Two cross axles run side by side across a toy car, through round holes in which they could slide. One small piece between them must hold both in place.

Requirements:
- Axles are 4.7 mm over the tips with 1.87 mm arms, parallel, 8 mm apart, with their arms upright and level.
- The rear axle passes between two lugs with 9.8 mm between their inner faces; the piece sits there.
- The front axle carries a bush at each side of the piece, with 8.2 mm between their inner faces.
- A flat deck lies 4.1 mm under both axes. A battery box stands 4.1 mm behind the rear axis.
- Sideways load along the axles: 5.4 N, the car's weight when it stands on its side.
- The axles are pushed in by hand after the piece is in place, and pulled out again.
- 50,000 a year, for indoor use.

Friction does the whole job, so both holes are crosses. At mid-depth they are 4.62 mm over the tips with 1.79 mm arms, 0.08 mm under the axle each way. They open by 0.6° toward both faces, which starts the axle easily and lets the mould's two cores draw. The grip against 5.4 N, and the ABS under lasting stretch, are to be tested.

The piece is 7.8 mm long along the axles, which leaves 2 mm between the lugs and 0.4 mm between the bushes. Its width is 7.4 mm with round ends of 3.7 mm radius, so it clears both the deck and the battery box by 0.4 mm.

A pocket in each face between the holes leaves a 1.4 mm web and keeps the walls even. ABS, injection moulded in two halves and gated at one end, needs no slides.

The model, in build123d:

```python
"""Cross link. The axles run along Z, the rear one through the origin and the front one at x = 8; the deck lies toward +Y."""

from functools import cache
from math import atan2, degrees, radians, tan
from build123d import *

PITCH = 8.0
WIDE, THICK = 7.4, 7.8  # a beam across its holes, and along them
HOLE = 4.9  # pin hole of the system
RECESS, RECESS_DEPTH = 6.0, 0.8  # takes a pin's collar or lip; 0.2 under the system's for a wall that fills
RING, SKIN, WEB = 7.2, 1.15, 1.4  # round a hole, along a beam's side, and under its pockets
CROSS, CROSS_ARM, CROSS_CORNER = 4.66, 1.83, 0.5  # a cross hole over its tips, across its arms, and the radius in its corners; drawn_cross_hole takes 0.04 off the first two
DRAFT = 0.6
CUT = Mode.SUBTRACT


def turned(points, axis=Axis.Z):
    """The solid that a (radius, place) outline sweeps about Z or X."""
    with BuildPart() as solid:
        with BuildSketch(Plane.XZ):
            Polygon(*(points if axis == Axis.Z else [(at, r) for r, at in points]), align=None)
        revolve(axis=axis)
    return solid.part


def prism(sketch, start, end, taper=0.0):
    """A sketch drawn from one height to another, shrinking on its way by the taper."""
    with BuildPart() as solid:
        extrude(sketch, abs(end - start), dir=(0, 0, 1))
        if taper:
            draft([face for face in solid.faces() if abs(face.normal_at().Z) < 0.5], Plane.XY, taper)
        if end < start:
            mirror(about=Plane.XY, mode=Mode.REPLACE)
    return solid.part.moved(Pos(0, 0, start))


def drafted(x, y, z, corner=0.0, taper=DRAFT):
    """A box between pairs of coordinates that shrinks from its first height to its second."""
    with BuildSketch() as plan:
        with Locations((sum(x) / 2, sum(y) / 2)):
            Rectangle(abs(x[1] - x[0]), abs(y[1] - y[0]))
        if corner:
            fillet(plan.vertices(), corner)
    return prism(plan.sketch, *z, taper)


def post(d, start, end, at=(0, 0), taper=DRAFT):
    """A round post along Z that is d across at its start, and shrinks toward its end."""
    tip = d / 2 - abs(end - start) * tan(radians(taper))
    return turned([(0, start), (d / 2, start), (tip, end), (0, end)]).moved(Pos(*at))


@cache
def pin_hole(height=THICK):
    seat, out, lean = height / 2 - RECESS_DEPTH, height / 2 + 0.1, tan(radians(DRAFT))
    half = [(HOLE / 2 + seat * lean, seat), (RECESS / 2 - RECESS_DEPTH * lean, seat), (RECESS / 2, out), (0, out)]
    return turned([(HOLE / 2, 0), *half, *[(r, -z) for r, z in half[::-1]]])


@cache
def cross(across, arm):
    with BuildSketch() as section:
        Rectangle(2 * across, arm)
        Rectangle(arm, 2 * across)
        fillet(section.vertices().sort_by_distance((0, 0, 0))[:4], CROSS_CORNER)
        Circle(across / 2, mode=Mode.INTERSECT)
    return section.sketch


@cache
def drawn_cross_hole(length=PITCH):
    """A cross hole for ABS, tightest in the middle, where its two cores meet."""
    with BuildPart() as hole:
        add(prism(cross(CROSS - 0.04, CROSS_ARM - 0.04), 0, length / 2, -DRAFT))
        mirror(about=Plane.XY)
    return hole.part


@cache
def pocket():
    """The waisted pockets between two holes that lie along X."""
    with BuildPart() as waist:
        add(drafted((-1.5, 1.5), (SKIN - WIDE / 2, WIDE / 2 - SKIN), (THICK / 2, WEB / 2)))
        for s in (-1, 1):
            add(post(RING, THICK / 2, 0, (s * PITCH / 2, 0), -DRAFT), mode=CUT)
        mirror(about=Plane.XY)
    return waist.part


def liftarm(*runs, crosses=()):
    """A beam through straight runs of holes, each from one (x, y) to another."""
    lines = [(Vector(a), Vector(b) - Vector(a)) for a, b in runs]
    steps = [(a, way.normalized() * PITCH, round(way.length / PITCH), degrees(atan2(way.Y, way.X))) for a, way in lines]
    holes = {(round((a + step * k).X), round((a + step * k).Y)) for a, step, n, _ in steps for k in range(n + 1)}
    with BuildPart() as beam:
        with BuildSketch() as outline:
            for a, step, n, angle in steps:
                with Locations(a + step * n / 2):
                    SlotCenterToCenter(n * PITCH, WIDE, rotation=angle)
        extrude(amount=THICK / 2, both=True, taper=DRAFT)
        with Locations(*[Location(a + step * (k + 0.5), (0, 0, angle)) for a, step, n, angle in steps for k in range(n)]):
            add(pocket(), mode=CUT)
        with Locations(*sorted(holes - set(crosses))):
            add(pin_hole(), mode=CUT)
        for place in crosses:
            with Locations(place):
                add(drawn_cross_hole(), mode=CUT)
    return beam.part


result = liftarm(((0, 0), (PITCH, 0)), crosses=[(0, 0), (PITCH, 0)])
```
